- This is the fixed axle on which one folding arm of a multirotor turns, between two body plates 32 mm apart.
- Heights are from the lower plate's top face.
- Below: the plate is 2.5 mm thick, with a 4.2 mm hole for an M4 screw.
- The arm's eye has plain bearings of 6.0 mm bore. Their flanges, 11 mm across, lie at 9 and 23 mm.
- Above: a separate cap with a 6 mm counterbore seats on the post's end at 28.5 mm. An M4 screw comes down through it, reaching 7 mm below that seat.
- Loads: 225 N down on the lower flange at full thrust; 465 N sideways from a knock; 1.9 kN clamp force through the upper end.
- The arm must drop on from above.
- Outdoors, dusty, unlubricated. 3,200 a year.

The clamp force decides the material. It passes through the flat ring at the post's end, 5.1 mm outside and 4.2 mm inside, or 6.7 mm²: 1,900 / 6.7 = 280 MPa. That is the yield point of 6061, so the post is 7075-T6, turned in two chuckings and anodised.

A foot of 11 mm, 9 mm high, carries the lower flange over its whole face. Above it a 5.92 mm journal leaves 0.08 mm of play in the bearings. It has no upper shoulder, so the arm drops straight on.

Taken as a beam on two supports, the journal sees 465 × 32 / 4 = 3.7 N m under the knock, up to about 190 MPa where the upper drilling ends. The M4 threads are 7 mm deep below and 8.5 mm above, and their drillings leave the middle solid.

The model, in CadQuery:

```python
"""Pivot post. Screwed to the lower plate before the arm is dropped over it. With its cap it spans the plates in solid metal."""

import cadquery as cq

PITCH = {2.5: 0.45, 3: 0.5, 4: 0.7, 5: 0.8}
GAP = 32
ROOT_FLATS = 12
PIVOT_D, PIVOT_PLAY, PIVOT_FOOT_D, PIVOT_WEB, PIVOT_THREADS = 6, 0.08, 11, 3.5, (7, 8.5)
SHIM_T = 1
PIVOT_FOOT = (GAP - ROOT_FLATS) / 2 - SHIM_T
PIVOT_H = GAP - PIVOT_WEB


def tap(part, face, d, depth):
    """Blind threads, drilled four pitches deeper."""
    return (
        part.faces(face).workplane().hole(d, depth)
        .faces(face).workplane().hole(d - PITCH[d], depth + 4 * PITCH[d])
    )


def turned_part(profile):
    """A half section of (radius, z), revolved about Z."""
    return cq.Workplane("XZ").polyline(profile).close().revolve(360, (0, 0, 0), (0, 1, 0))


JOURNAL_R = (PIVOT_D - PIVOT_PLAY) / 2
PIVOT_OUTSIDE = [(JOURNAL_R - 0.4, PIVOT_H), (JOURNAL_R, PIVOT_H - 0.4), (JOURNAL_R, PIVOT_FOOT), (PIVOT_FOOT_D / 2, PIVOT_FOOT), (PIVOT_FOOT_D / 2, 0)]

part = turned_part([(0, PIVOT_H), *PIVOT_OUTSIDE, (0, 0)])
part = tap(part, "<Z", 4, PIVOT_THREADS[0])
part = tap(part, ">Z", 4, PIVOT_THREADS[1])

result = part
```
